An auger's hydraulic motor stands above the roof of a dredging hood, and this part carries it. Datum is the drive axis, with heights measured from the auger's centre line. The roof is flat, 128 mm from that centre line, and its normal leans 12° aft of the drive axis; from 27 mm behind the axis it curves away at 128 mm radius. On top, a 10 mm motor plate has its underside square to the drive axis at 208 mm. A coupling 45 mm across turns on the axis inside. The motor weighs 8 kg, and its torque reaches 400 N m in a jam. Silty water gets in everywhere. Build rate: 60 a year.

The part has to turn a sloping, partly curved roof into a seat square to the drive axis and resist twist. A U of 4 mm S235 does both: one laser-cut sheet with two bends, 132 mm wide outside, with its front 68 mm ahead of the axis and its sides running to 50 mm behind.

Its lower edge is cut to the roof's shape, so the wall is about 63 mm high in front and 90 at the back, and along the sides the weld has no gap to fill. The front and its bends end square on the flat of the roof: the front's outer edge touches it, but under the bends a gap opens to 9 × tan 12° = 1.9 mm, which the weld has to fill.

Welded to roof and plate, the side walls work as a pair of shear panels. Their middles are 128 mm apart, so at 400 N m each takes 400 / 0.128 = 3.1 kN over 118 × 4 mm, about 7 MPa, so stiffness is ample.

The back stays open, which lets silt wash out from round the coupling. A closed tube would need another seam and would trap it.

CAD program (build123d, mm):

```python
"""Motor stand."""

import math
from build123d import *

HULL_R = 5
HOOD_R = 128
ROOF, BROW, CHIN, SOLE = (HOOD_R, 58), (122, 143), (141, 188), (HOOD_R, 270)
GRILLE_R = 3
DRIVE_TILT = 20
STAND_W, STAND_T, STAND_FRONT, STAND_BACK, STAND_TOP, STAND_PLATE_T = 132, 4, -68, 50, 218, 10


def polar(radius, angle):
    return Vector(radius * math.cos(math.radians(angle)), radius * math.sin(math.radians(angle)))


def meet(a, b):
    """The corner between two flat sides of the hood."""
    u, v = polar(1, a[1]), polar(1, b[1])
    return Vector(a[0] * v.Y - b[0] * u.Y, b[0] * u.X - a[0] * v.X) / u.cross(v).Z


def left_of(way):
    return Vector(-way.Y, way.X).normalized()


def folds(path, thick, radius):
    """The bends of a sheet whose underside follows path, with the metal to its left: angle, start, end and centre of each."""
    points, found = [Vector(p) for p in path], []
    for a, b, c in zip(points, points[1:], points[2:]):
        u, v = (b - a).normalized(), (c - b).normalized()
        turn = math.atan2(u.cross(v).Z, u.dot(v))
        under = radius + thick * (turn > 0)
        back = under * math.tan(abs(turn) / 2)
        found.append((math.degrees(turn), b - u * back, b + v * back, b - u * back + left_of(u) * math.copysign(under, turn)))
    return found


def strip(path, thick, radius):
    """The section of a bent sheet."""
    points = [Vector(p) for p in path]
    lefts = [left_of(b - a) for a, b in zip(points, points[1:])]
    with BuildSketch() as section:
        with BuildLine():
            for lift in (0, thick):
                here = points[0] + lefts[0] * lift
                for k, (turn, start, end, centre) in enumerate(folds(path, thick, radius)):
                    Line(here, start + lefts[k] * lift)
                    here = TangentArc(start + lefts[k] * lift, end + lefts[k + 1] * lift, tangent=points[k + 1] - points[k]) @ 1
                Line(here, points[-1] + lefts[-1] * lift)
            for end in (0, -1):
                Line(points[end], points[end] + lefts[end] * thick)
        make_face()
    return section.sketch


def outline(*points):
    with BuildSketch() as shape:
        with BuildLine():
            Polyline(*points, close=True)
        make_face()
    return shape.sketch


HOOD_CREASE = meet(BROW, CHIN)
STAND_PATH = [(-STAND_W / 2, STAND_BACK), (-STAND_W / 2, STAND_FRONT), (STAND_W / 2, STAND_FRONT), (STAND_W / 2, STAND_BACK)]


def hood_section(proud=0):
    """The hood's outside, seen from its end; or what stands proud of its shell by so much."""
    roof, sole = (HOOD_R + proud, ROOF[1]), (HOOD_R + proud, SOLE[1])
    with BuildSketch() as shape:
        with BuildLine():
            Polyline(polar(*roof), meet(roof, BROW), HOOD_CREASE, meet(CHIN, sole), polar(*sole))
            ThreePointArc(polar(*sole), polar(HOOD_R + proud, 0), polar(*roof))
        make_face()
        fillet(shape.vertices().sort_by(Axis.X)[0], GRILLE_R)
    return shape.sketch


with BuildPart() as stand:
    extrude(strip(STAND_PATH, STAND_T, HULL_R), STAND_TOP - STAND_PLATE_T)
    clear = STAND_FRONT + HULL_R + STAND_T  # the front and its bends end square, on the roof
    lean = math.radians(90 - DRIVE_TILT - ROOF[1])
    sole = (HOOD_R - STAND_FRONT * math.sin(lean)) / math.cos(lean)
    with BuildSketch(Plane.YZ):
        add(hood_section(), rotation=DRIVE_TILT)
        add(outline((STAND_FRONT - 1, 0), (clear, 0), (clear, sole), (STAND_FRONT - 1, sole)))
    extrude(amount=STAND_W, both=True, mode=Mode.SUBTRACT)

result = stand.part
```
